- A single hollow cooling fin for the round end of a transformer tank; warm oil sinks through it.
- Seat: a cylinder of 144 mm outside radius, 480 mm high. Datum: the fin's centre line on that surface, z = 0 at the lower edge.
- The wall behind it has two openings 14 mm wide, at z 25–145 and 335–455. The fin must cover and seal both.
- Ribs on the wall begin 22 mm to one side of the centre line.
- Two 8 mm rods are welded square across its tip, at z = 15 and 465.
- It may stand out 200 mm, and needs 0.15 m² of cooling surface.
- Inside pressure −31 to +27 kPa with up to 4 kPa of oil head; outdoor weather.
- 6,000 a year.

One fold of 1.5 mm S235 makes both cheeks and both lands, so the only seams in the fin itself are its turned-in ends. It is 182 mm deep and 460 mm high: 2 × 0.182 × 0.46 = 0.167 m².

The cheeks set the sheet. Over a free width of about 180 mm they reach 223 MPa at 31 kPa, just under the 235 MPa yield. The 6 mm room between them lets each move inward 3 mm under vacuum.

A land 15 mm wide runs up each side. Total width is 39 mm, which covers the 14 mm openings and stays clear of the rib. Flat lands would stand 1.3 mm off the round wall at their edges, too much for a thin-sheet weld. They are therefore curved to a 144 mm radius by the hollowed clamp bar of the welding fixture, which also holds them tight while they are welded.

The part in build123d (millimetres):

```python
"""Corner fin."""

from build123d import *

BAND_R = 142.5
WALL_T = 1.5
WALL_R = BAND_R + WALL_T
BELT_H = 480
LAP = 10
FIN_GAP = 6
FIN_DEPTH = 182
FIN_W = FIN_GAP + 2 * WALL_T
FIN_END_R, FIN_NOSE_R = 2.5, 3  # the fin line turns the sheets' ends in until they meet and welds them, so the fins end blunt
FIN_LAND = 15  # the fins on the round ends are lapped on
UP = (Align.CENTER, Align.CENTER, Align.MIN)


def outline(*corners, plane=Plane.XY):
    """A closed outline of corners (u, v) or (u, v, radius)."""
    with BuildSketch(plane) as sketch:
        with BuildLine():
            Polyline(*[c[:2] for c in corners], close=True)
        make_face()
        for u, v, radius in (c for c in corners if len(c) == 3):
            fillet(sketch.vertices().sort_by_distance((u, v, 0))[0], radius)
    return sketch.sketch


def ring(outer_d, inner_d, height):
    with BuildPart() as part:
        with BuildSketch():
            Circle(outer_d / 2)
            Circle(inner_d / 2, mode=Mode.SUBTRACT)
        extrude(amount=height)
    return part.part


def fin_body(inset, root, tip):
    """One fold of the wall along +y, or with an inset the oil room in it."""
    half, low, high = FIN_W / 2 - inset, LAP + inset, BELT_H - LAP - inset
    side = [(half, low, FIN_END_R - inset), (half, high, FIN_END_R - inset)]
    with BuildPart() as part:
        nose = FIN_NOSE_R - inset
        extrude(outline((-half, root), (half, root), (half, tip - inset, nose), (-half, tip - inset, nose)), BELT_H)
        extrude(outline(*side, *[(-x, z, r) for x, z, r in side[::-1]], plane=Plane.XZ), tip, both=True, mode=Mode.INTERSECT)
    return part.part


depth = FIN_DEPTH
t = WALL_T

with BuildPart() as part:
    with Locations((0, -WALL_R)):
        add(ring(2 * (WALL_R + t), 2 * WALL_R, BELT_H))
    Box(FIN_W + 2 * FIN_LAND, WALL_R, BELT_H, align=UP, mode=Mode.INTERSECT)
    add(fin_body(0, t / 2, t + depth))
    add(fin_body(t, -t, t + depth), mode=Mode.SUBTRACT)

result = part.part
```
